If a robot's elbow overruns its limits, a lever strikes a polyurethane sleeve inside the foot of the lower arm. The part wanted here carries that sleeve. One goes into each of 120 robots a year.

- Two aluminium ears hold it, from 66 to 80 mm on either side of the mid-plane, with reamed 28 mm bores in line.
- The sleeve is 72 mm across and 50 mm long, sits in the middle and is stretched over a 28 mm diameter.
- A stop brings up to 200 J, taken in 12 mm of travel. Count on a peak force of twice the mean, from either side.
- The bar must still be straight afterwards.
- A washer 32 mm across, with an M8 screw, keeps it in place at each end. The washers must not squeeze the ears together.

The mean force is 200 J / 0.012 m = 16.7 kN, so the peak is about 33 kN. With the ears' centres 146 mm apart and the load spread over 50 mm, the bar bends with 16.7 kN × 60.5 mm = 1,010 N m. At 28 mm diameter that is about 470 MPa. S355 would stay bent; quenched and tempered 42CrMo4 springs back.

A plain bar is enough, turned between chuck and tailstock. It measures 27.96 mm, so it slides through both bores and the stretched sleeve.

Its length is 161 mm, 0.5 mm proud of each ear. The washers therefore tighten on the bar's ends, and the ears carry no clamping load. Each end has an M8 thread 18 mm deep and a 1 mm chamfer, which leads the bar through the sleeve.

CAD program (build123d, mm):

```python
"""Stop bar."""

from math import dist, radians, tan
from typing import NamedTuple
from build123d import *

STOP_BAR = 28
FORK_OUT = 80
PITCH = {3: 0.5, 4: 0.7, 5: 0.8, 6: 1, 8: 1.25, 10: 1.5, 12: 1.75, 16: 2}
UP = (0, 0, 1)
DOWN = (0, 0, -1)


class Holes(NamedTuple):
    """Like holes: their mouths, the way that these face, diameter and depth."""

    at: list
    out: tuple
    d: float
    depth: float
    kind: str = "drill"  # drill, tap, ream, spot (a spot face), or seat: flat-bottomed, with a lead-in
    blind: bool = False
    sink: float = 0  # depth of a counterbore
    head: float = 0  # its diameter
    fine: float = 0  # a thread's pitch, if it is not coarse
    jig: bool = False  # a jig's drill has a point of 118 degrees, not 140, and its reamer goes right down

    @property
    def pitch(self):
        return self.fine or PITCH[self.d]

    def places(self, lift=0):
        return [Plane(Vector(p) + Vector(self.out) * (lift - self.sink), z_dir=self.out).location for p in self.at]


def tapped(at, out, m, depth, blind=True):
    return Holes(at, out, m, depth, "tap", blind)


def tap_drill(m, pitch=0):
    return round(m - (pitch or PITCH[m]) + 0.01, 1)


def chamfered(profile):
    """The corners of a turned profile (radius, z), where a third number breaks the corner by so much."""
    points = []
    for k, p in enumerate(profile):
        ends = (profile[k - 1], profile[(k + 1) % len(profile)]) if len(p) > 2 else ()
        points += [tuple(u + (v - u) * p[2] / dist(p[:2], q[:2]) for u, v in zip(p[:2], q)) for q in ends] or [p]
    return points


def spun(profile):
    return Solid.revolve(Face(Wire.make_polygon([(r, 0, z) for r, z in chamfered(profile)])), 360, Axis.Z)


def turn(profile, mode=Mode.ADD):
    """Revolves a profile (radius, z) about Z."""
    revolve(Face(Wire.make_polygon([(r, 0, z) for r, z in chamfered(profile)])), Axis.Z, mode=mode)


def drill(*sets):
    """Cuts sets of holes; a blind one runs on past its thread or reamed length, and ends in the drill's point."""
    for h in sets:
        r, mouth = h.d / 2, [(h.head / 2, 0), (h.head / 2, -h.sink), (h.d / 2, -h.sink)] if h.sink else [(h.d / 2, 0)]
        if h.kind == "seat":
            mouth = [(r + 0.8, 0), (r, -0.8)]
        floor = [(0, -h.depth)]
        if h.blind:
            core, end = (tap_drill(h.d, h.pitch) / 2, h.depth + 3 * h.pitch) if h.kind == "tap" else (r - 0.1 * (not h.jig), h.depth + 1.5)
            floor = [(core, -h.depth), (core, -end), (0, -end - core * tan(radians(31 if h.jig else 20)))]
        cutter = spun([(0, 1), (mouth[0][0], 1), *mouth, (r, -h.depth), *floor])
        add([cutter.moved(place) for place in h.places(h.sink)], mode=Mode.SUBTRACT)


def turned(profile, *holes):
    with BuildPart() as piece:
        turn(profile)
        drill(*holes)
    return piece.part


def pivot_shaft(pivot, half):
    return [(0, -half), (pivot[0] / 2, -half, 1), (pivot[0] / 2, half, 1), (0, half)]


def shaft_ends(z0, z1, m0, m1):
    return [tapped([(0, 0, z0)], DOWN, m0, 2.25 * m0), tapped([(0, 0, z1)], UP, m1, 2.25 * m1)]


STOP_BAR_HALF = FORK_OUT + 0.5
STOP_BAR_PROFILE, STOP_BAR_HOLES = pivot_shaft([STOP_BAR - 0.04], STOP_BAR_HALF), shaft_ends(-STOP_BAR_HALF, STOP_BAR_HALF, 8, 8)


def lift(z):
    return Pos(0, 0, z)


result = turned(STOP_BAR_PROFILE, *STOP_BAR_HOLES)
```
